Main screw of an earthing clamp, turned by a gloved hand. It pulls a jaw toward the body and stays in place itself. Datum: the body's outer bearing face is z = 0; +z runs into the body.
- Bearing hole: 22.35 mm, 10 mm long, with a steel washer 22.4 × 28.6 × 0.8 mm on its face.
- Jaw: a 7/8-6 stub Acme nut whose thread moves between z = 34.5 and 94. Two plain lands, 47 mm apart, ride on the screw between z = 12.5 and 111.
- End wall: z = 111 to 117, with a 12.5 mm hole. A washer 2.5 mm thick lies on it; the screw must be retained there against about 9 kN when opened hard.
- Torque 25 N m.
- Jaw force 4.1 kN, or 9.8 kN after a set screw is tightened, acting 33 mm off the axis.
- It must hold its setting, outdoors.

Bending governs, since the jaw's offset load reaches the screw through the lands. The stub thread keeps a 19.1 mm core. With the jaws wide open, 9.8 kN gives about 157 N m at the near land, 230 MPa, plus 34 MPa of tension. That is about the cast bronze's yield and marks the limit.

The screw is sand cast, because the crossbar stands far out from the shank, then turned and threaded. Aluminium bronze runs well against an aluminium nut. The 3.7° lead angle holds the setting.

The thread runs from z = 33 to 109. Below it a plain shank of full diameter carries the near land when the jaws close. A 27 mm collar bears on the washer.

The 12.2 mm tip is cross-drilled for a 5 mm spring pin, which leaves 0.7 mm of end play. Its end has a centre hole for the lathe.

The crossbar is 114 mm long with 21 mm knobs; 25 N m takes about 240 N at each.

The part in CadQuery (millimetres):

```python
"""T-screw."""

import cadquery as cq
from math import radians, sin, tan

TEE_D, TEE_PITCH, TEE_BORE = 22.225, 25.4 / 6, 19.8  # 7/8-6 stub Acme: it carries the flat jaw's tipping moment
ACME_ANGLE, ROOT_PLAY, FLANK_PLAY = 29, 0.35, 0.08  # class 2G of ASME B1.5 and B1.8
FLAT_L = 117
END_WALL = 6
TIP_HOLE = 12.5
COLLAR_D, COLLAR_T, STEM_D, STEM_Z = 27, 5, 14.5, -16
THRUST_T = 0.8  # the washer under the collar
COLLAR_BACK = [(STEM_D / 2, STEM_Z), (STEM_D / 2, STEM_Z + 6, 5), (COLLAR_D / 2, -THRUST_T - COLLAR_T, 1.5)]
CROSS_Z, CROSS_L, CROSS_D, KNOB_D, KNOB_L = -60, 114, 13, 21, 9
TEE_THREAD, RELIEF_D, RELIEF_L = (33, FLAT_L - END_WALL - 2), 19, 4
TIP_D, TIP_Z, CENTRE_L = TIP_HOLE - 0.3, FLAT_L + 12, 3
WASHER_T = 2.5
PIN_D = 5
END_PLAY = 0.7
PIN_Z = FLAT_L + WASHER_T + END_PLAY + PIN_D / 2


def outline(*corners):
    """A closed outline on XZ through corners (x, y) or (x, y, radius); the first and last are sharp."""
    points = [cq.Vector(c[0], c[1], 0) for c in corners]
    path = cq.Workplane("XZ").moveTo(points[0].x, points[0].y)
    for k in range(1, len(corners)):
        corner = points[k]
        if len(corners[k]) == 2:
            path = path.lineTo(corner.x, corner.y)
            continue
        radius = corners[k][2]
        back = (points[k - 1] - corner).normalized()
        ahead = (points[k + 1] - corner).normalized()
        half = back.getAngle(ahead) / 2
        first = corner + back * (radius / tan(half))
        middle = corner + (back + ahead).normalized() * (radius / sin(half) - radius)
        last = corner + ahead * (radius / tan(half))
        path = path.lineTo(first.x, first.y).threePointArc((middle.x, middle.y), (last.x, last.y))
    return path.close()


def turned(*profile):
    """A solid about z from the (radius, z) corners of its outside."""
    return outline((0, profile[0][1]), *profile, (0, profile[-1][1])).revolve(360, (0, 0, 0), (0, 1, 0))


def acme_root(depth, pitch):
    """The width of a groove's floor."""
    return pitch / 2 + FLANK_PLAY - (depth + ROOT_PLAY) * tan(radians(ACME_ANGLE / 2))


def acme_groove(crest, root, pitch, start, end):
    """The turns of a right-hand Acme groove between two radii; it runs out past start and end."""
    half, lip = acme_root(abs(crest - root), pitch) / 2, crest + 0.2 * (crest - root)
    mouth = half + abs(lip - root) * tan(radians(ACME_ANGLE / 2))
    helix = cq.Workplane(obj=cq.Wire.makeHelix(pitch, pitch, root))
    turn = (
        cq.Workplane("XZ")
        .polyline([(root, -half), (lip, -mouth), (lip, mouth), (root, half)])
        .close()
        .sweep(helix, isFrenet=True)
    )
    return [turn.translate((0, 0, end - k * pitch)).val() for k in range(int((end - start) / pitch + 2.5))]


def tee():
    """Crossbar and stem."""
    end, r = CROSS_L / 2, CROSS_D / 2
    knob = [(r, end - KNOB_L - 1, 3), (KNOB_D / 2, end - KNOB_L + 2, 3), (KNOB_D / 2, end - 2, 3), (1, end)]
    crossbar = (
        turned(*[(c[0], -c[1], *c[2:]) for c in reversed(knob)], *knob)
        .rotate((0, 0, 0), (0, 1, 0), 90)
        .translate((0, 0, CROSS_Z))
    )
    stem = turned((r - 0.3, CROSS_Z), (STEM_D / 2, STEM_Z)).rotate((0, 0, 0), (0, 0, 1), 45)
    return crossbar.union(stem).edges("%BSPLINE").fillet(5)


(start, end), r, neck, tip = TEE_THREAD, TEE_D / 2, RELIEF_D / 2, TIP_D / 2
blank = turned(
    (neck, start - RELIEF_L),
    (neck, start),
    (r, start + r - neck),
    (r, end - r + neck),
    (neck, end),
    (tip, end + 1.5),
    (tip, TIP_Z - 1),
    (tip - 1, TIP_Z),
)
thread = blank.val().cut(*acme_groove(r, TEE_BORE / 2 - ROOT_PLAY, TEE_PITCH, start, end))
collar = turned(
    *COLLAR_BACK,
    (COLLAR_D / 2, -THRUST_T),
    (r, -THRUST_T),
    (r, start - RELIEF_L - r + neck),
    (neck, start - RELIEF_L),
)
screw = cq.Workplane(obj=thread).union(collar).union(tee())

# for the lathe's centre
centre = cq.Solid.makeCone(0, CENTRE_L * tan(radians(30)), CENTRE_L, pnt=cq.Vector(0, 0, TIP_Z - CENTRE_L))
screw = screw.cut(cq.Workplane(obj=centre))

pin = cq.Workplane("XZ", origin=(0, 0, PIN_Z)).circle(PIN_D / 2).extrude(TIP_D, both=True)
result = screw.cut(pin)
```
